Cables for a robot's wrist pass through the middle of a fast hollow shaft, and this piece shields them from it. It is fixed to the forearm, which turns 190 degrees each way, in a 21 mm bore through a 16 mm wall, with a 0.5 mm chamfer at its rear mouth. From the wall's rear face it must reach 241 mm back, past the reducer and the shaft, whose bores are 25.4 mm and which turn at up to 3750 rpm, and then through a 25.2 mm hole in the belt guard, which stands still. Four cables in a 13.5 mm bundle run through it, their 9 mm square plugs are drawn through one by one, and a 19 mm split bush grips the bundle at the front end. The cables twist and must not chafe. Six hundred are needed a year.

Two bores squeeze this part: the plugs and the bush want 19 mm inside, and the turning shaft leaves 25.4 outside. A steel tube of 22.2 mm with a 19.05 mm bore leaves 1.6 mm of air all round, and 1.5 mm in the guard. I turn it from C45 tube stock.

It hangs free for 241 mm. Its own weight bends it only 0.003 mm (0.0079 N/mm × 241⁴ / 8EI), so it needs no second support.

The front end is turned down to 20.96 mm for 17 mm and bonded into the forearm's wall, which also seals the joint. The step left behind it sets the depth, but outside the bore's chamfer it bears on a rim only 0.11 mm wide, too narrow to square the tube for sure. The bore does that well enough: even if the 0.04 mm of play over the 15.5 mm left were all tilt, the far end would move 0.6 mm, well inside the gap. The bore's front edge is broken by 0.5 mm. At the rear the cables bend as they leave, and the tube turns up to 190 degrees against them. A chamfer would leave two corners there to chafe them, so I round that edge to a 1 mm radius and polish it. The round runs from the bore into the end face without a corner, and the wall has room for it: beside the 0.5 mm chamfer outside, 1.59 - 1 - 0.5 = 0.09 mm of the end stays flat.

CAD program (CadQuery, mm):

```python
"""J4 cable tube."""

import cadquery as cq

LEAD_IN = 0.5
FIT = 0.04
J4_OUTPUT_END = 44
J4_SEAT = 164
J4_TUBE, J4_TUBE_BORE, J4_TUBE_SEAT, J4_TUBE_FROM = 22.225, 19.05, 21, -33
BACK_WALL = 19

J4_OUTPUT_FACE = J4_SEAT + J4_OUTPUT_END
J4_TUBE_ROUND = 1  # radius of the bore's rear edge, polished, as the cables bend and twist over it
J4_TUBE_PROFILE = [(J4_TUBE_BORE / 2, J4_TUBE_FROM - J4_OUTPUT_FACE), (J4_TUBE / 2, J4_TUBE_FROM - J4_OUTPUT_FACE), (J4_TUBE / 2, 0),
                   ((J4_TUBE_SEAT - FIT) / 2, 0), ((J4_TUBE_SEAT - FIT) / 2, BACK_WALL - 2), (J4_TUBE_BORE / 2, BACK_WALL - 2)]

inner, outer = cq.selectors.RadiusNthSelector(0), cq.selectors.RadiusNthSelector(-1)

piece = cq.Workplane("XZ").polyline(J4_TUBE_PROFILE).close().revolve(360, (0, 0, 0), (0, 1, 0))
piece = piece.faces("<Z").edges(outer).chamfer(LEAD_IN)
piece = piece.faces("<Z").edges(inner).fillet(J4_TUBE_ROUND)  # rounded, where the other edges are chamfered
piece = piece.faces(">Z").edges(outer).chamfer(0.3)
piece = piece.faces(">Z").edges(inner).chamfer(LEAD_IN)

result = piece
```
